- Holds a carbon filter cassette against the outside of a printer's rear panel, and lets the cleaned air out.
- Datum: the cassette's middle on the panel's face; x sideways, z up, y away from the panel.
- Cassette: 150 x 150, 28 thick, 330 g. It lies loose on the panel and must neither drop nor rattle.
- Panel: M4 threads at x ±88, z ±55.
- A fan blows through the cassette from slots in the panel with 3300 mm² open.
- It may reach 30 mm from the panel, the rest of the machine's allowed depth.
- Workshop air. The filter is changed from outside, with the panel in place.
- Quantity: 300 a year.

What's needed is a vented box without a back that clamps a loose cassette. One laser-cut blank of 1.52 mm 5052, bent and powder-coated, does it without welds.

Across the width it is a hat: two feet on the panel, two sides and a front. The inside is 28 deep, the same as the cassette, so the front keeps it at the panel but doesn't press on it. The sides leave 1 mm each. The whole stands 29.5 mm off the panel.

The cassette could still slide down, so a lip that laps it by 11 mm is folded back from the front's upper and lower edge, 1.7 mm clear of it. The lower one carries its 3.2 N. The lips are 140 wide and end 6 mm short of the sides, so the bends don't run into each other.

The depth alone would let the cassette rattle: a few tenths too much in the bends, or too little in the cassette, leave it loose. So a strip of soft self-adhesive foam, 140 x 8 and 3 thick, is stuck inside each lip. The 1.7 mm gap squeezes it by 1.3, which a few tenths either way don't undo, and it grips the cassette from above and below. A foam that presses 10 kPa at that squeeze puts 11 N on each edge; at a friction of 0.5 the two strips together hold 11 N, over three times the cassette's weight.

Air leaves through 26 slots of 56 x 5, about 7100 mm², twice what the panel's own slots let through. The feet have 5 mm holes for the M4 screws, which gives play for the bends' tolerance.

The part in FreeCAD (millimetres):

```python
"""Filter cover."""

import FreeCAD as App
import Part
from FreeCAD import Vector

BACK = Vector(0, 1, 0)
SIDES = (-1, 1)


def four(a, b):
    """The corners of a rectangle a x b."""
    return [(s * a / 2, t * b / 2) for t in SIDES for s in SIDES]


THIN = 1.52
VENT_W = 5
FILTER_W, FILTER_T, FILTER_SCREWS = 150, 28, four(176, 110)


def folded(points, thickness, radius):
    """The section of a sheet with square bends: points on its middle line, and the inside radius."""
    points = [Vector(a, b, 0) for a, b in points]
    up = Vector(0, 0, 1)
    bend = radius + thickness / 2
    edges, starts, ends = [], [], []
    for side in SIDES:
        offset = side * thickness / 2
        start = points[0] + up.cross((points[1] - points[0]).normalize()) * offset
        starts.append(start)
        for a, b, c in zip(points, points[1:], points[2:]):
            u = (b - a).normalize()
            v = (c - b).normalize()
            turn = 1 if u.cross(v).z > 0 else -1
            r = bend - turn * offset
            centre = b + (v - u) * bend
            p, q = centre - v * r, centre + u * r
            middle = centre + (u - v).normalize() * r
            edges.append(Part.LineSegment(start, p).toShape())
            edges.append(Part.Arc(p, middle, q).toShape())
            start = q
        end = points[-1] + up.cross((points[-1] - points[-2]).normalize()) * offset
        edges.append(Part.LineSegment(start, end).toShape())
        ends.append(end)
    edges.append(Part.LineSegment(*starts).toShape())
    edges.append(Part.LineSegment(*ends).toShape())
    return Part.Face(Part.Wire(Part.sortEdges(edges)[0]))


def extrude_both(face, amount):
    """Extrude a face in the XY plane by amount each way."""
    return face.translated(Vector(0, 0, -amount)).extrude(Vector(0, 0, 2 * amount))


def slot(length, width, depth):
    """A slot along x, centred on the origin and cut towards the back."""
    e, r = (length - width) / 2, width / 2
    a, b, c, d = Vector(-e, 0, -r), Vector(e, 0, -r), Vector(e, 0, r), Vector(-e, 0, r)
    outline = Part.Wire([
        Part.LineSegment(a, b).toShape(),
        Part.Arc(b, Vector(e + r, 0, 0), c).toShape(),
        Part.LineSegment(c, d).toShape(),
        Part.Arc(d, Vector(-e - r, 0, 0), a).toShape(),
    ])
    return Part.Face(outline).extrude(BACK * depth)


x, foot, web = FILTER_W / 2 + 1 + THIN / 2, THIN / 2, FILTER_T + THIN / 2
hat = [(-x - 20, foot), (-x, foot), (-x, web), (x, web), (x, foot), (x + 20, foot)]
cover = extrude_both(folded(hat, THIN, THIN), FILTER_W / 2)

z = FILTER_W / 2 + 2.5  # lips above and below the cassette; the gap squeezes a foam strip 3 thick
lips = extrude_both(folded([(web - 12, -z), (web, -z), (web, z), (web - 12, z)], THIN, THIN), FILTER_W / 2 - 5)
lips = lips.rotated(Vector(0, 0, 0), Vector(1, 1, 1), 120)  # x to y, y to z, z to x
cover = cover.fuse(lips).removeSplitter()

vent = slot(56, VENT_W, THIN)
vents = [vent.translated(Vector(s * 62 / 2, FILTER_T, 10 * i)) for s in SIDES for i in range(-6, 7)]
screws = [Part.makeCylinder(5 / 2, THIN, Vector(a, 0, b), BACK) for a, b in FILTER_SCREWS]
cover = cover.cut(vents + screws)

result = cover
Part.show(result)
```
